Low-voltage fitters work in one end of a transformer kiosk and must not be able to reach the 10 kV terminals in the next bay; this wall shuts the upper part of the opening between the two. It stands between two posts, 1840 mm apart and 100 mm wide, and reaches from the lower partition's folded top edge, 1263 mm above the kiosk's underside, to the roof at 2100 mm, its low-voltage face flush with the one below. The posts end at 2020 mm; on them lie the top side rails, 80 mm high and 1860 mm apart. The distribution board stands on the floor against that face and is steadied by two M8 bolts at 1750 mm height, 570 mm either side of the middle, which may feel a hand's pull of 250 N; we build 150 kiosks a year.

The wall has to be closed, flat towards the board and stiff enough not to drum, so I make it a shallow tray of 2 mm DC01, laser cut and folded on four sides. It is 1840 x 837 mm and has no opening except the two bolt holes. The tray alone doesn't quite close the bay, though: above the posts it stops 10 mm short of each top side rail, which would leave a slot of 10 x 80 mm at both upper corners. A finger doesn't pass, but a screwdriver does, so I weld a 10 mm square bar of mild steel, 80 mm long, to each side flange there. It stands on the post, flush with the flange's edge, and is welded to the rail from the transformer's side.

The 25 mm flanges stiffen the large sheet and give a broad face to weld to the posts and to the folded edge of the lower partition. They point towards the transformer, because on the other side they would hold the board off the wall. The corners are relieved so that the four folds don't collide.

The bolt holes are 9 mm, 487 mm above the lower edge. The 1 mm of play lets the board settle on its floor before the M8 bolts are tightened. At 125 N a bolt, the plain sheet needs no backing plate.

The model, in OpenSCAD:

```openscad
// LV upper partition. The origin is the middle of its low-voltage face, 1681.5 mm above the kiosk's underside; Z is up and +Y points to the transformer.

$fn = 96;

WIDTH = 1960;
WALL_TOP = 2100;
SKIN = 2;
PLATE = 3;
BASE_H = 60;
POST_D = 60;
END_OPEN = WIDTH - 2 * POST_D;
TOP_H = 80;
TOP_INNER = 930;  // from the middle to the inner face of a top side rail
FLANGE = 25;
FLOOR = BASE_H + PLATE;
LOWER_H = 1200;
BOARD_BOLT_Y = 570;
BOARD_BOLT_Z = [300, 1100, 1750];
CLEAR_M8 = 9;
SIDES = [-1, 1];
eps = 0.1;

function span(size, middle = 0) = [middle - size / 2, middle + size / 2];

module block(xs, ys, zs) {
    translate([min(xs), min(ys), min(zs)])
        cube([abs(xs[1] - xs[0]), abs(ys[1] - ys[0]), abs(zs[1] - zs[0])]);
}

// Rectangle standing on the first axis, with its two lower corners rounded.
module cup(width, depth, r) {
    hull() {
        for (s = SIDES)
            translate([s * (width / 2 - r), r]) circle(r);
        translate([-width / 2, depth - 1]) square([width, 1]);
    }
}

// Section of a folded channel whose back lies on the first axis; the inside radius is one thickness.
module trough(width, depth, t) {
    difference() {
        cup(width, depth, 2 * t);
        translate([0, t]) cup(width - 2 * t, depth, t);
    }
}

// A panel with its face on XZ and four flanges toward +Y, relieved at the corners.
module tray(width, height, depth = FLANGE, t = SKIN) {
    bend = 2 * t;
    corner_gap = 0.3;

    linear_extrude(height - 2 * bend, center = true)
        trough(width, depth, t);
    rotate([0, -90, 0])
        linear_extrude(width - 2 * bend, center = true)
            trough(height, depth, t);
    for (s = SIDES) {
        block([s * width / 2, s * (width / 2 - t)], [bend + t, depth], span(height - 2 * (t + corner_gap)));
        block(span(width - 2 * (t + corner_gap)), [bend + t, depth], [s * height / 2, s * (height / 2 - t)]);
    }
}

module lv_upper_partition() {
    top = (WALL_TOP - FLOOR - LOWER_H) / 2;
    bar = TOP_INNER - END_OPEN / 2;

    // Square bars, welded on, fill the slots between the side flanges and the top side rails.
    for (s = SIDES)
        block([s * END_OPEN / 2, s * TOP_INNER], [FLANGE - bar, FLANGE], [top - TOP_H, top]);
    difference() {
        tray(END_OPEN, WALL_TOP - FLOOR - LOWER_H);
        for (s = SIDES)
            translate([s * BOARD_BOLT_Y, -eps, BOARD_BOLT_Z[2] - (WALL_TOP + FLOOR + LOWER_H) / 2])
                rotate([-90, 0, 0])
                    cylinder(d = CLEAR_M8, h = SKIN + 2 * eps);
    }
}

lv_upper_partition();
```
